The two flat sides of a robot's wrist need closing: a belt drive runs on the left, cable connectors sit on the right. 3,000 covers a year are needed, two to a robot.

Datum: the wrist axis on the side face, x toward the tool.

- Face outline: an arc of radius 50 mm round the axis in front, then 100 wide back to x = -130, and from there tapering to x = -218, where it is 84 wide and its corners have a radius of 16.
- M4 threads at (-208, ±26), (-132, ±40) and (-54, ±40).
- Flat gasket between, 0.85 thick when squeezed.
- Left side: pulleys at x = 0 and -150, and a shaft end standing 25 off the face. A plate 4 thick moves up to x = -199.5 and is 62 wide.
- Right side: connectors 19 high and a coil of leads.
- IP54, and occasional knocks.

The face is symmetrical about its long axis, so one symmetrical cover fits both sides. With 3,000 alike a year, a die pays, and A380 gives a thin shell that stands knocks.

The height follows from the shaft end. At 28 mm high with a 2.5 mm wall, on a 0.85 gasket, the inside is 26.35 off the face and clears the shaft by 1.35 mm. At the back, where nothing is tall, the top ramps down to 13 mm.

The walls have 3° of draft. Six bosses, 13 mm wide, run into the nearest wall rather than standing free, which helps the metal to fill them and stays clear of the moving plate. Each screw head sits in a pocket on 4 mm of metal. Pockets and holes are tapered, so the die can form them without drilling.

CAD program (CadQuery, mm):

```python
"""Wrist cover. The origin is on the wrist axis, x runs toward the tool and z outward; z = 0 is the cover's rim, 0.85 off the side face."""

import math
import cadquery as cq

FOREARM = 900  # along x from the elbow axis to the wrist axis; FORK_BACK and FORK_TAPER are counted from the elbow too
CLEARANCE = 4.5
COUNTERBORE = 8


def grid(xs, ys):
    return tuple((x, y) for x in xs for y in ys)


FORK_R, FORK_BACK, FORK_TAIL, FORK_TAPER = 50, 682, 42, 770
COVER_HEIGHT, COVER_WALL, COVER_EDGE, COVER_RAMP, COVER_DRAFT, COVER_BOSS = 28, 2.5, 7, (34, 13), 3, 13
COVER_SEAT = 4
COVER_SPOTS = grid((692 - FOREARM,), (-26, 26)) + grid((768 - FOREARM, 846 - FOREARM), (-40, 40))


def fork_line(inset=0):
    """Outline of the side face and its cover, about the wrist axis, drawn in by the inset."""
    back, taper, radius, tail = FORK_BACK - FOREARM + inset, FORK_TAPER - FOREARM, FORK_R - inset, FORK_TAIL - inset
    side = (
        cq.Workplane("XY")
        .moveTo(0, -radius)
        .threePointArc((radius, 0), (0, radius))
        .lineTo(taper, radius)
        .lineTo(back, tail)
        .lineTo(back, -tail)
        .lineTo(taper, -radius)
        .close()
        .val()
    )
    return side.fillet2D(16 - inset, [v for v in side.Vertices() if v.Center().x < -1])


def cover_body(inset):
    back = FORK_BACK - FOREARM
    ramp = cq.Plane((back, 0, COVER_RAMP[1]), (0, 1, 0), (COVER_RAMP[1] - COVER_HEIGHT, 0, COVER_RAMP[0]))
    above = cq.Workplane(ramp).workplane(offset=-inset).rect(200, 200).extrude(50)
    body = (
        cq.Workplane("XY")
        .add(fork_line(inset))
        .toPending()
        .extrude(COVER_HEIGHT - inset, taper=COVER_DRAFT)
        .cut(above)
    )
    # crease between the ramp and the top
    body = body.faces(">Z").edges("<X").fillet(20 - inset)
    # rim of the crown, without the lines across it
    crown = body.faces().filter(lambda face: face.normalAt().z > 0.5)
    return crown.edges("(not |Y) or <X").fillet(COVER_EDGE - inset)


def make_wrist_cover():
    # each boss runs into the nearest wall
    back_bosses = (
        cq.Workplane("XY")
        .pushPoints([(x - COVER_BOSS, y) for x, y in COVER_SPOTS[:2]])
        .slot2D(3 * COVER_BOSS, COVER_BOSS)
        .extrude(COVER_HEIGHT, taper=-2.5)
    )
    side_bosses = (
        cq.Workplane("XY")
        .pushPoints([(x, y + math.copysign(COVER_BOSS, y)) for x, y in COVER_SPOTS[2:]])
        .slot2D(3 * COVER_BOSS, COVER_BOSS, 90)
        .extrude(COVER_HEIGHT, taper=-2.5)
    )
    room = cover_body(COVER_WALL).cut(back_bosses).cut(side_bosses)

    head = cq.Solid.makeCone(COUNTERBORE / 2, COUNTERBORE / 2 + 0.9, COVER_HEIGHT, cq.Vector(0, 0, COVER_SEAT))
    shank = cq.Solid.makeCone(CLEARANCE / 2, CLEARANCE / 2 + 0.25, COVER_SEAT)
    spots = cq.Workplane("XY").pushPoints(COVER_SPOTS)
    return (
        cover_body(0)
        .cut(room)
        .cut(spots.eachpoint(lambda spot: head.moved(spot)))
        .cut(spots.eachpoint(lambda spot: shank.moved(spot)))
    )


result = make_wrist_cover()
```
